Each folding propeller blade of a spraying drone pivots on one of these. An aircraft has twelve, so 360 are needed a year.

Stack along the pivot, measured upward from the hub's underside:

- 0 to 4 mm: aluminium hub, 8 mm hole. The post must not turn in it.
- 4 to 14 mm: blade root, 9 mm thick with an 8.08 mm bore, between two 0.5 mm nylon washers.
- 14 to 17 mm: aluminium top plate, 8 mm hole.
- There is 3 mm of room under the hub, and the motor turns with it.

What it must do:

- Hold the blade against 3.7 kN sideways at top speed.
- Let the blade swing by hand, with friction that can be adjusted from above.
- Resist rain and herbicide without plating that could wear off.

A post held at both ends is far stiffer than a stub, so this one runs through hub, blade and plate. It is turned from cold-drawn stainless 303, which cuts cleanly and needs no plating.

The lowest part is 8.04 mm in diameter and is pressed into the hub's 8 mm hole, so it can't turn. Above that it is 7.97 mm, free in blade and plate. A head of 12 × 1.5 mm under the hub stops it from pulling up and leaves 1.5 mm to the motor.

The post is 16.7 mm long, 0.3 mm short of the plate's top. An M5 screw in its end therefore presses on the plate, not on the post, and sets the squeeze on the washers.

The thread weakens the middle. There the blade's pull bends the post with about 8.3 N m, on 42.0 mm³: just under 200 MPa. Annealed 303 may yield at as little as 190 MPa, so in that state the post would have no margin at top speed, and a lost blade can hurt someone. The bar is therefore cold-drawn, with a certified yield of at least 400 MPa, twice the stress. Annealed bar looks the same, so none is turned without its certificate. The post remains an inspection item.

The model, in FreeCAD:

```python
"""Blade post, of cold-drawn stainless 303 with a certified yield of at least 400 MPa. Pressed into the hub, so that it can't turn. It stops short of the plate's top, so that its screw sets the squeeze on the friction washers."""

import FreeCAD as App
import Part
from FreeCAD import Vector

DOWN = Vector(0, 0, -1)
PITCH = {3: 0.5, 4: 0.7, 5: 0.8, 6: 1, 8: 1.25}
TAP_RUNOUT = 3  # pitches of core hole under a blind thread
PLATE = 3
HUB_T = 4
HUB_GAP = 10
BLADE_POST_D, BLADE_POST_HEAD, BLADE_POST_T, BLADE_POST_TAP = 8, 12, 1.5, 10
BLADE_POST_L = HUB_T + HUB_GAP + PLATE - 0.3


def hole(shape, at, along, d, depth):
    return shape.cut(Part.makeCylinder(d / 2, depth, at, along))


def tapped(shape, at, along, d, depth):
    """A blind thread at its major diameter, with the core hole under it."""
    shape = hole(shape, at, along, d, depth)
    return hole(shape, at, along, d - PITCH[d], depth + TAP_RUNOUT * PITCH[d])


def revolved(points):
    """A profile of (radius, height) turned about z."""
    corners = [Vector(r, 0, z) for r, z in points]
    face = Part.Face(Part.makePolygon(corners + corners[:1]))
    return face.revolve(Vector(0, 0, 0), Vector(0, 0, 1), 360)


def solid_of(profile):
    """A solid turned from the outside profile alone."""
    return revolved([(0, profile[0][1]), *profile, (0, profile[-1][1])])


def blade_post_profile():
    r, seat, head = BLADE_POST_D / 2 - 0.015, BLADE_POST_D / 2 + 0.02, BLADE_POST_HEAD / 2
    return [(r - 0.3, BLADE_POST_L), (r, BLADE_POST_L - 0.3), (r, HUB_T), (seat, HUB_T - 0.3), (seat, 0), (head, 0), (head, -BLADE_POST_T)]


part = solid_of(blade_post_profile())
part = tapped(part, Vector(0, 0, BLADE_POST_L), DOWN, 5, BLADE_POST_TAP)

result = part
Part.show(result)
```
